- Holds down a flat rubber wiper that seals a sliding motor housing where it passes through a mower's floor.
- Datum: the housing's axis and the floor's upper face.
- Rubber: 2 mm thick, 106 outside, 78 bore.
- Housing: about 80 mm across at this level; it slides 45 mm up and down and drags the rubber's lip with it.
- Floor: six posts on a 94 mm circle, 5.5 across, pass through the rubber and end 1.6 above the floor. They are cored for 3.5 mm screws.
- Guide sleeves come down beside it to within 55 mm of the axis.
- Damp, with grass juice from below.
- Needed: 3,000 a year.

The rubber needs even pressure between six screws that stand 47 mm apart. A flat steel ring 2 mm thick gives that; without it each screw head would only dimple the rubber. It is cut by laser from 304 sheet, which won't rust in the damp, and needs no tool.

The ring lands on the six posts, so the rubber is always squeezed from 2 to 1.6 mm, however hard the screws are turned.

Outside it matches the rubber at 106, which keeps it clear of the sleeves. The bore is 86: about 3 mm away from the housing all round, and it leaves 4 mm of rubber free to bend as the housing moves. Six holes of 3.9 pass the screws but not the posts. Tumbling takes the burr off the edge that touches the rubber.

The model, in OpenSCAD:

```openscad
// Wiper ring. z = 0 is its underside, which lies on the posts, 1.6 above the floor's upper face.

$fn = 192;

WIPER_D = 106;
WIPER_PCD = 94;
WIPER_SCREWS = 6;
RING_BORE = 86;
RING_T = 2;
hole = 3.9;
eps = 0.01;

module holes(diameter) {
    translate([0, 0, -eps])
        cylinder(d = diameter, h = RING_T + 2 * eps);
}

difference() {
    cylinder(d = WIPER_D, h = RING_T);
    holes(RING_BORE);
    for (k = [0 : WIPER_SCREWS - 1])
        rotate([0, 0, 360 * k / WIPER_SCREWS])
            translate([WIPER_PCD / 2, 0, 0])
                holes(hole);
}
```
